- Catches the side skirt of a robot's plastic cover on a screw head as the cover is pressed down, and lets go when a finger pulls the skirt outward by 3 mm.
- Skirt: ABS, 3 thick, leaning 1 degree.
- Datum: the underside of the screw's head, and the skirt's inner face at that height.
- The head is 7 in diameter and ends 1 short of the skirt's face. The wall that carries it is 5 from that face.
- The skirt's lower edge is 11.5 below the head's underside; nothing may show beneath it.
- Load: if someone lifts the 15 kg robot by its skirts, 75 N on each side.
- The cover comes off at every battery change.
- 600 a year.

The hook needs a good bite and still has to free at 3 mm of pull. At 3.4 mm thick, on 0.1 mm of cement, it reaches 2.5 mm under the head and leaves about 1.5 to the wall.

Below a 3 mm land, which gives the hook its strength, a ramp falls to 0.5 mm at the tip. As the cover goes down, the ramp rides over the head and spreads the skirt. The barb is 11 mm long, and its tip ends flush with the skirt's edge.

Two sizes leave room for tolerances. At 11.5 mm long the barb's top would lie level with the head's underside, and a cover that sits a few tenths high would not snap in: 11 mm, with the tip at the skirt's edge, gives 0.5 mm of play under the head. The skirt leans outward by 0.2 mm down to its edge, so a tip 1 mm thick would pass the head by only 0.1 mm and might land on top of it: at 0.5 mm thick it passes by 0.6 mm.

ABS can be solvent-bonded to the ABS skirt. At 30 mm wide the joint has 30 x 11 = 330 mm², and 75 N loads it with only 0.2 MPa.

Moulded as one with the cover, the hook would be an undercut and need a slide in a large mould. As a separate piece it comes from a small, simple tool that parts at its flat back, with 1 degree of draft. It has no left or right hand.

The model, in build123d:

```python
"""Skirt barb. Solvent-bonded inside a skirt. Its ramp spreads the skirt over a screw's head, and a finger that pulls the skirt out by 3 frees it.

It is drawn lying on its back: z points from the skirt to the wall, y up the skirt, and y = 0 is the hook's top.
"""

from build123d import *

GAP = 0.2  # only faces taller than this get draft
DRAFT = 1  # the barb's sides lean for the mould
BARB_SIZE, BARB_LAND, BARB_TIP = (30, 11, 3.4), 3, 0.5  # its tip lies flush with the skirt's edge, and its top 0.5 under the screw's head


def outline(points, radii=0):
    """A flat face through these corners; radii rounds all of them, or each by its own."""
    radii = radii if isinstance(radii, list) else [radii] * len(points)
    turn = sum(a[0] * b[1] - b[0] * a[1] for a, b in zip(points, [*points[1:], points[0]]))
    with BuildSketch() as sketch:
        Polygon(*(points if turn > 0 else points[::-1]), align=None)
        for point, radius in zip(points, radii):
            if radius:
                fillet(sketch.vertices().sort_by_distance((*point, 0))[0], radius)
    return sketch.sketch


def prism(face, low, high, mode=Mode.ADD, plane=Plane.XY):
    """Extrudes a flat outline between two heights over a plane."""
    return extrude(plane.offset(low) * face, high - low, dir=plane.z_dir, mode=mode)


def facet(a, b, c, drop=0):
    """The plane through three points, facing up, and lowered by drop."""
    normal = (Vector(b) - Vector(a)).cross(Vector(c) - Vector(a))
    return Plane(Vector(a) - Vector(0, 0, drop), z_dir=normal if normal.Z > 0 else -normal)


def drafted(face, low, high, angle, mode=Mode.ADD, level=None):
    """A prism with draft, which has this outline at its foot or at the given level."""
    with BuildPart() as solid:
        prism(face, low, high)
        draft([side for side in solid.faces() if side.bounding_box().size.Z > GAP], Plane.XY.offset(low if level is None else level), angle)
    add(solid.part, mode=mode)


def oblong(x, y, radius=0):
    return outline([(x[0], y[0]), (x[1], y[0]), (x[1], y[1]), (x[0], y[1])], radius)


width, length, thick = BARB_SIZE
with BuildPart() as barb:
    drafted(oblong((-width / 2, width / 2), (-length, 0), 1), 0, thick, DRAFT)
    split(bisect_by=facet((0, -BARB_LAND, thick), (1, -BARB_LAND, thick), (0, -length, BARB_TIP)), keep=Keep.BOTTOM)

result = barb.part
```
